A servo motor drives the first axis of a robot through this gear. Distances are from the motor's mounting face, along its shaft.

- Shaft seat: 19 mm diameter, from 40 to 56 mm, with a 6 mm parallel key and an M6 thread in its end
- Mating gear: 88 teeth, module 2, 20° pressure angle, teeth thinned by 0.06 mm, from 41 to 56 mm; its axis is 110 mm away and cannot be adjusted
- Well round the shaft: 54 mm across, 67 mm deep
- Torque 8 N·m rated, 20.5 N·m peak, both directions; up to 4,000 rpm
- Runs in grease
- Play at the joint matters, after a further 36:1 reduction
- 1,500 needed each year

At 110 mm centres an 88-tooth wheel of module 2 calls for 22 teeth. The tips are then 48 mm across, 3 mm clear of the well.

I make the gear 17 mm wide, so it overlaps the wheel by 1 mm at each side. It is also 1 mm longer than the shaft seat, so a washer under the end screw clamps the gear and not the shaft. At peak the tooth force is 20.5 / 0.022 = 932 N, about 95 MPa at the tooth root. Between keyway and tooth root 7 mm of steel remain.

The blank is turned from tempered 42CrMo4, broached, hobbed and nitrided. Nitriding needs no quench, so the teeth keep their shape, and only the bore is ground. Each tooth is thinned by 0.06 mm to keep the fixed centres from jamming. With the wheel's 0.06 this is only 0.13 arcmin at the joint.

CAD program (build123d, mm):

```python
"""J1 pinion. z = 0 is its end at the shaft's shoulder, 40 mm from the motor's mounting face; z points away from the motor."""

from collections import namedtuple
from math import acos, cos, degrees, radians, sin, sqrt, tan
from build123d import *

X = (1, 0, 0)
Y = (0, 1, 0)
LEAD = 0.6  # lead-in chamfer
PITCH = {3: 0.5, 4: 0.7, 5: 0.8, 6: 1, 8: 1.25, 10: 1.5, 12: 1.75, 16: 2}
KEYWAY = {4: (2.5, 1.8), 5: (3, 2.3), 6: (3.5, 2.8)}  # DIN 6885: depth in the shaft, in the hub
Motor = namedtuple("Motor", "square flange pilot pilot_l pcd screw shaft shoulder seat seat_l key end_screw stator brake encoder_d encoder socket")
MOTOR_130 = Motor(130, 14, 110, 5, 145, 8, 24, 40, 19, 16, 6, 6, 118, 42, 88, 38, 24)  # J1 and J2
MOTOR_90 = Motor(90, 9, 80, 3, 100, 6, 18, 17, 14, 13, 5, 5, 100, 34, 72, 32, 24)  # J3
MOTOR_80 = Motor(80, 10, 70, 3, 90, 5, 15, 26, 11, 11, 4, 4, 82, 30, 66, 28, 24)  # J4
Gear = namedtuple("Gear", "module teeth width thin", defaults=[0.01])  # thin: off each tooth. Meshes on fixed centres have 0.06 to 0.12 of backlash; those on adjustable centres are set to 0.02
J1_PINION = Gear(2, 22, 17, 0.06)
J3_PINION = Gear(1.25, 24, 14, 0.04)
J4_PINION, J4_FIRST_WHEEL = Gear(1, 24, 12, 0.03), Gear(1, 72, 10, 0.03)
J4_SECOND_WHEEL = Gear(1.25, 63, 12, 0.03)


def tip(gear):
    return gear.module * (gear.teeth + 2)


def toward(way, at=(0, 0, 0), turn=0):
    """The place at a point whose z points that way."""
    across = Vector(Y if abs(way[0]) > 0.7 else X)
    return Plane(at, x_dir=Vector(way).cross(across).cross(Vector(way)), z_dir=way).location * Rot(0, 0, turn)


def polar(radius, angle, centre=(0, 0)):
    return centre[0] + radius * cos(radians(angle)), centre[1] + radius * sin(radians(angle))


def belt(circles, grow=0):
    """The outline that runs anticlockwise round circles (u, v, r); a negative r is a hollow."""
    rounds = [(Vector(u, v), r + grow) for u, v, r in circles]
    normals = []
    for (a, ra), (b, rb) in zip(rounds, rounds[1:] + rounds[:1]):
        along, lean = (b - a).normalized(), (ra - rb) / (b - a).length
        normals.append(along * lean + Vector(along.Y, -along.X) * sqrt(1 - lean * lean))
    edges = []
    for k, ((a, ra), (b, rb)) in enumerate(zip(rounds, rounds[1:] + rounds[:1])):
        come, go = normals[k - 1], normals[k]
        edges += [Edge.make_tangent_arc(a + come * ra, Vector(-come.Y, come.X), a + go * ra), Edge.make_line(a + go * ra, b + go * rb)]
    return Face(Wire(edges))


def prism(plane, circles, start, end, grow=0):
    return Solid.extrude(plane(start) * belt(circles, grow), plane(end).origin - plane(start).origin)


def turned(profile, place=Location()):
    """A body of revolution from corners (r, z[, fillet radius])."""
    with BuildPart() as body:
        with BuildSketch(Plane.XZ) as section:
            Polygon(*[p[:2] for p in profile], align=None)
            for r, z, *radius in profile:
                if radius:
                    fillet(section.vertices().sort_by_distance((r, z))[0], radius[0])
        revolve(axis=Axis.Z)
    return body.part.transform_shape(Matrix(place.wrapped.Transformation())) if place != Location() else body.part


def block(x, y, z):
    return Solid.make_box(x[1] - x[0], y[1] - y[0], z[1] - z[0], Plane((x[0], y[0], z[0])))


def stepped(outside, inside=(), edge=LEAD):
    """The corners (r, z) of a turned piece. outside, inside: (diameter, from, to[, a cone's last diameter]) in rising z; proud edges are chamfered."""
    def run(steps, out):
        points, ends = [], [(d, *cone) if cone else (d, d) for d, a, b, *cone in steps]
        for k, ((d, e), (_, a, b, *cone)) in enumerate(zip(ends, steps)):
            drop = [out * (own - ends[n][n < k]) / 2 if 0 <= n < len(steps) else 3 * edge for own, n in ((d, k - 1), (e, k + 1))]
            first, last = (min(edge, (b - a) / 4) if fall > 2 * edge and not cone else 0 for fall in drop)
            points += [(d / 2 - out * first, a), (d / 2, a + first), (e / 2, b - last), (e / 2 - out * last, b)]
        return list(dict.fromkeys(points))
    return run(outside, 1) + (run(inside, -1)[::-1] if inside else [(0, outside[-1][2]), (0, outside[0][1])])


Facing = namedtuple("Facing", "name way x y z")  # the box of stock that comes off
Pocket = namedtuple("Pocket", "name way plane circles floor top")
Ledge = namedtuple("Ledge", "name way plane circles floor top width")  # a flat round an island
Seat = namedtuple("Seat", "name way points d depth lead", defaults=[0])  # points on its floor; with a lead-in it is a fit
Bore = namedtuple("Bore", Seat._fields, defaults=[0])  # finishes a seat that was roughed from the other side
BackFace = namedtuple("BackFace", Pocket._fields)  # a flat under a wall, cut through a hole in its middle


def drilling(holes):
    """The drill's diameter, and the depth to which it is full."""
    if holes.kind == "tap":
        pitch = holes.pitch or PITCH[holes.d]
        return holes.d - pitch, holes.depth + 2 * pitch
    return (round(holes.d) - 0.15, holes.depth + 0.6) if holes.kind == "ream" else (holes.d, holes.depth)


def cutters(feature):
    """The solids that a feature takes away."""
    if isinstance(feature, Facing):
        return [block(feature.x, feature.y, feature.z)]
    if isinstance(feature, (Pocket, BackFace)):
        return [prism(*feature[2:6])]
    if isinstance(feature, Ledge):
        return [prism(*feature[2:7]) - prism(*feature[2:6])]
    r, depth = feature.d / 2, feature.depth
    if isinstance(feature, (Seat, Bore)):
        profile = [(0, 0), (r, 0), *([(r, depth - feature.lead)] if feature.lead else []), (r + feature.lead, depth), (0, depth)]
    elif feature.through:
        profile = [(0, -depth), (r, -depth), (r, 0), (0, 0)]
    else:
        (drill, full), tapped = drilling(feature), feature.kind == "tap"
        tip = full + drill / 2 / tan(radians(feature.point / 2))
        profile = [(0, -tip), *([(drill / 2, -full), (drill / 2, -depth)] if tapped else []), (r, -depth if tapped else -full), (r, 0), (0, 0)]
    cutter = turned(profile)
    return [toward(feature.way, point) * cutter for point in feature.points]


def machine(*setups):
    """Cuts the features of each set-up from the part that is being built."""
    for setup in setups:
        for feature in setup:
            add(cutters(feature), mode=Mode.SUBTRACT, clean=False)


Round = namedtuple("Round", "outside inside", defaults=[()])  # steps (diameter, from, to)
PRESSURE_ANGLE = 20


def cut_teeth(gear, start=0):
    """Involute gaps; a tooth stands on +x."""
    pitch = gear.module * gear.teeth / 2
    base, root, top = pitch * cos(radians(PRESSURE_ANGLE)), pitch - 1.25 * gear.module, pitch + 1.1 * gear.module

    def flank(r):
        roll = [degrees(tan(a) - a) for a in (acos(min(base / r, 1)), radians(PRESSURE_ANGLE))]
        return polar(r, 90 / gear.teeth + degrees(gear.thin / (2 * pitch)) + roll[0] - roll[1])
    foot = max(base, root)
    curve = [flank(foot + (top - foot) * part) for part in (0, 0.12, 0.35, 0.65, 1)]
    with BuildSketch() as gap:
        with BuildLine():
            ThreePointArc(*curve[:3])
            ThreePointArc(*curve[2:])
            Line(flank(top), (top + gear.module, 0))
            Polyline(*[flank(foot)] * (foot > root), flank(root), (flank(root)[0], 0))
            mirror(about=Plane.XZ)
        make_face()
    cutter = Solid.extrude(gap.face(), (0, 0, gear.width))
    add([Pos(0, 0, start) * Rot(0, 0, 360 * (k + 0.5) / gear.teeth) * cutter for k in range(gear.teeth)], mode=Mode.SUBTRACT)


def cut_keyway(bore, key, start, end):
    add(block((0, bore / 2 + KEYWAY[key][1]), (-key / 2, key / 2), (start, end)), mode=Mode.SUBTRACT)


def plain_gear(gear, bore):
    return Round([(tip(gear), 0, gear.width)], [(bore, 0, gear.width)])


def turned_piece(shape, *setups, gear=None, start=0, key=0):
    with BuildPart() as piece:
        add(turned(stepped(*shape)))
        if gear:
            cut_teeth(gear, start)
        if key:
            cut_keyway(shape.inside[0][0], key, 0, gear.width)
        machine(*setups)
    return piece.part


J4_WHEEL_SEAT = 16
SHAFT_KEY = 5
KEYED_GEARS = {  # teeth, bore, key
    "J1 pinion": (J1_PINION, MOTOR_130.seat, MOTOR_130.key),
    "J3 pinion": (J3_PINION, MOTOR_90.seat, MOTOR_90.key),
    "J4 pinion": (J4_PINION, MOTOR_80.seat, MOTOR_80.key),
    "J4 first wheel": (J4_FIRST_WHEEL, J4_WHEEL_SEAT, SHAFT_KEY),
    "J4 second wheel": (J4_SECOND_WHEEL, J4_WHEEL_SEAT, SHAFT_KEY),
}
name = "J1 pinion"

gear, bore, key = KEYED_GEARS[name]

result = turned_piece(plain_gear(gear, bore), gear=gear, key=key)
```
